Design the rotating end plate of a drone's outrunner motor. It hangs below the stator and carries the magnets and the propeller. Heights are in mm above the face that the propeller hub bolts to.

- Magnet ring: 63.6 bore, 66 outside, from 4.5 to 19. The magnets inside its bore start at 7.
- Shaft: 8.04 press seat on the axis.
- Lower bearing: its inner ring, 10.6 across, starts at 6 and takes the thrust.
- Fixed bearing tube: 22 across, ends at 6.
- Winding: underside at 5.7, between radii 21 and 28.5.
- Hub: two M3 screws at radius 11, which reach 4.8 in.

Thrust peaks at 40 N upward, torque at 1.3 N m, speed at 4,500 rpm. The winding needs cooling air, and rain gets in. We make 80,000 a year.

Magnets, shaft and bearing must share one axis, because the rotor runs at 4,500 rpm close to its stator. The bell is die-cast flat in A380. The magnet spigot, the bearing land and the shaft's bore are then turned in one chucking.

The spigot is 63.54 mm across and leaves 0.06 for glue in the ring. The bore is 8.00, a press fit of 0.04 on the shaft. A land 10.4 mm across meets the bearing's inner ring at 6 mm and touches nothing else, so thrust goes straight from hub to bearing.

Torque passes from the ring through the plate to the hub's screws: 1.3 N m over 22 mm is 59 N each. The boss is 5 mm thick there, enough for their 4.8 mm reach.

The plate is 1.8 mm thick and stays 1.9 mm under the winding. Six openings between radii 18.6 and 28.5 let air in and water out.

CAD program (build123d, mm):

```python
"""Motor bell. The propeller hub bolts to its face at z = -44, so heights above that face are z + 44."""

import functools
import math
from build123d import *

Z = Vector(0, 0, 1)
ADD = Mode.ADD
CUT = Mode.SUBTRACT
SIDES = (1, -1)
PITCH = {2: 0.4, 2.5: 0.45, 3: 0.5, 4: 0.7, 26: 1.5, 28: 2}  # ISO 261 threads
POD_D = 66
RING_BORE = 63.6
RING_FROM = -39.5
RING_TO = -25
BELL_UNDER, BELL_BOSS, BELL_VENTS = -42, -44, 6
MOTOR_BEARING, BEARING_LEVELS = (8, 10.6, 16, 5), (-38, -27)  # 688: bore, inner ring, outside, width
HUB_SCREW_R = 11


def tan(degrees):
    return math.tan(math.radians(degrees))


def polar(r, degrees):
    return r * math.cos(math.radians(degrees)), r * math.sin(math.radians(degrees))


def level(z):
    return Plane.XY.offset(z)


def inset(points, by):
    """An anticlockwise polygon with its sides moved inward, all alike or each by its own amount."""
    amounts, sides = by if isinstance(by, list) else [by] * len(points), []
    for (u0, v0), (u1, v1), amount in zip(points, points[1:] + points[:1], amounts):
        length = math.hypot(u1 - u0, v1 - v0)
        a, b = (v0 - v1) / length, (u1 - u0) / length
        sides.append((a, b, a * u0 + b * v0 + amount))
    return [((c * e - b * f) / (a * e - b * d), (a * f - c * d) / (a * e - b * d)) for (a, b, c), (d, e, f) in zip(sides[-1:] + sides, sides)]


def outline(plane, points, radius=0):
    face = Face(Wire.make_polygon([(u, v, 0) for u, v in points]))
    return plane * (face.fillet_2d(radius, face.vertices()) if radius else face)


def blend(*sections, mode=ADD):
    loft(sections, ruled=True, mode=mode)


def prism(plane, points, height, draft=0, radius=0, mode=ADD):
    """Extrudes a polygon, which narrows by its draft."""
    lean = abs(height) * tan(draft)
    if draft:
        blend(outline(plane, points, radius), outline(plane.offset(height), inset(points, lean), radius and max(radius - lean, 0.3)), mode=mode)
    else:
        extrude(outline(plane, points, radius), height, dir=plane.z_dir, mode=mode)


def turned(profile, at=(0, 0, 0), way=Z, mode=ADD):
    """Revolves (radius, height) corners about the axis through at."""
    axis = Plane(at, z_dir=way)
    revolve(outline(Plane(at, x_dir=axis.x_dir, z_dir=-axis.y_dir), profile), Axis(at, way), mode=mode)


def boss(at, way, d, height, draft=0, mode=ADD):
    """A round boss at one place, or at each of a list."""
    foot = (Align.CENTER, Align.CENTER, Align.MIN)
    with Locations(*(Plane(spot, z_dir=way) for spot in (at if isinstance(at, list) else [at]))):
        if draft:
            Cone(d / 2, d / 2 - height * tan(draft), height, align=foot, mode=mode)
        else:
            Cylinder(d / 2, height, align=foot, mode=mode)


def bore(at, way, d, depth, draft=0):
    boss(at, way, d, depth, draft, CUT)


def hole(at, way, d, depth, **finish):
    """A hole that is drilled after casting; tap_depth makes d a thread, ream a fit."""
    return dict(at=Vector(at), along=Vector(way), d=d, depth=depth, **finish)


def drill(holes):
    for h in holes:
        bore(h["at"], h["along"], h["d"], h.get("tap_depth", h["depth"]))
        if "tap_depth" in h:
            bore(h["at"], h["along"], h["d"] - PITCH[h["d"]], h["depth"])


BELL_HOLES = [hole((0, s * HUB_SCREW_R, BELL_BOSS), Z, 3, 8, tap_depth=6.5) for s in SIDES]
BELL_SPIGOT, BELL_SPIGOT_TOP, BELL_LAND = RING_BORE / 2 - 0.03, -37.5, 5.2


@functools.cache
def motor_bell_casting():
    r, top = POD_D / 2, BEARING_LEVELS[0]
    with BuildPart() as bell:
        turned([(3.4, BELL_BOSS), (15, BELL_BOSS), (17, BELL_UNDER), (r - 1.5, BELL_UNDER), (r - 0.05, BELL_UNDER + 1.2), (r, RING_FROM + 0.3), (BELL_SPIGOT + 0.4, RING_FROM + 0.3),
                (BELL_SPIGOT + 0.3, BELL_SPIGOT_TOP), (30.3, BELL_SPIGOT_TOP), (29.8, BELL_UNDER + 1.8), (16, BELL_UNDER + 1.8), (14.5, top - 1), (BELL_LAND + 0.1, top - 1),
                (BELL_LAND, top + 0.3), (3.7, top + 0.3)])
        for k in range(BELL_VENTS):
            vent = [polar(radius, 360 * k / BELL_VENTS + angle) for radius, angle in ((19.5, -17), (28, -20), (28.5, 0), (28, 20), (19.5, 17))]
            prism(level(BELL_UNDER), vent, 2, -3, 1.5, CUT)
    return bell.part


with BuildPart() as bell:
    add(motor_bell_casting())
    turned([(BELL_SPIGOT, RING_FROM), (POD_D, RING_FROM), (POD_D, RING_TO), (BELL_SPIGOT, RING_TO)], mode=CUT)
    bore((0, 0, BEARING_LEVELS[0]), Z, 14, 1)
    bore((0, 0, BELL_BOSS), Z, MOTOR_BEARING[0], 8)
    drill(BELL_HOLES)

result = bell.part
```
